Design the lining between a steel ball bearing and the aluminium end bracket of a servo motor. Without it the bearing would come loose as the bracket warms. The datum is the floor of the bracket's nest.

- Nest: 68 JS7 in die-cast aluminium, 19.3 mm deep, open at the front. The wall round it is 4.5 mm thick, but only 2 mm is left beside four M4 screw holes, which come from behind and reach 7 mm forward of the floor.
- Bearing: 62 mm across and 16 wide, put in from the front. Its rear face lies 2.8 mm ahead of the floor, with a spring washer between.
- The bearing's outer ring must slide along the axis as the shaft grows.
- The lining must not move in its nest at up to 120 °C.
- The bearing must run true to an encoder register bored in the same bracket.
- Radial load: 730 N.
- Yearly need: 20,000.

The grip at 120 °C settles the outside diameter. Over 100 K, aluminium outgrows steel by about 0.07 mm on 68 mm. Pressing also flattens the roughness of the two surfaces by up to 0.01 mm. At 68.1 js6 the loosest pair would keep only 0.006 mm when hot, before the flattening, and could come loose. So I make the sleeve 68.12 js6, which in a 68 JS7 nest is 0.096 to 0.144 mm tight when cold, and leaves about 0.015 mm when hot, after the flattening. The tightest pair stretches the wall round the nest to about 100 MPa, against a yield of 160 MPa. At the edges of the four screw holes the stress can reach twice that, so the metal may yield there: the first brackets pressed with the tightest sleeves must be checked for cracks at these holes.

It is turned from C45 tube, outside and bore in one chucking, with the bore left 0.3 mm small, and parted off at 19.3 mm to fill the nest's depth. The wall is 3 mm. Pressing squeezes so thin a wall inward, so the 62 H6 bore is finished afterwards, in the bracket and true to the encoder's register. H6 lets the bearing's ring slide.

The rear outer edge tapers over 1 mm to start the press, and the front of the bore opens over 2 mm to lead the bearing in.

The model, in CadQuery:

```python
"""Bearing sleeve. The outside is drawn as turned, before pressing; the bore as finished in the bracket, true to the encoder's register.

z = 0 is the front face, and z runs toward the rear: the floor of the nest is at z = 19.3.
"""

import cadquery as cq

LEAD_IN = 0.5
REAR_BEARING, REAR_BEARING_AT = (30, 62, 16), 205  # 6206
WAVE_H = 2.8
NEST_D, NEST_PRESS = 68, 0.12  # the nest's bore, and how much larger the sleeve is turned: still tight at 120 C
SHEET, SHEETS, STACK_AT = 0.5, 170, 112  # the motor's stack of steel sheets, which ends at the bracket's front face
STACK_L = SHEET * SHEETS
BRACKET_AT = STACK_AT + STACK_L
NEST_FROM = 7.5
NEST_FLOOR = REAR_BEARING_AT + REAR_BEARING[2] + WAVE_H - BRACKET_AT


def profile(points):
    """A half section (r, z) to revolve about z."""
    return cq.Workplane("XZ").polyline(points).close()


BEARING_SLEEVE_L = NEST_FLOOR - NEST_FROM
BEARING_SLEEVE_INSIDE = [(REAR_BEARING[1] / 2 + 2 * LEAD_IN, 0), (REAR_BEARING[1] / 2, 4 * LEAD_IN), (REAR_BEARING[1] / 2, BEARING_SLEEVE_L)]
BEARING_SLEEVE_OUTSIDE = [(NEST_D / 2 - LEAD_IN, BEARING_SLEEVE_L), ((NEST_D + NEST_PRESS) / 2, BEARING_SLEEVE_L - 2 * LEAD_IN), ((NEST_D + NEST_PRESS) / 2, 0)]

sleeve = profile([*BEARING_SLEEVE_INSIDE, *BEARING_SLEEVE_OUTSIDE]).revolve(360, (0, 0, 0), (0, 1, 0))

result = sleeve
```
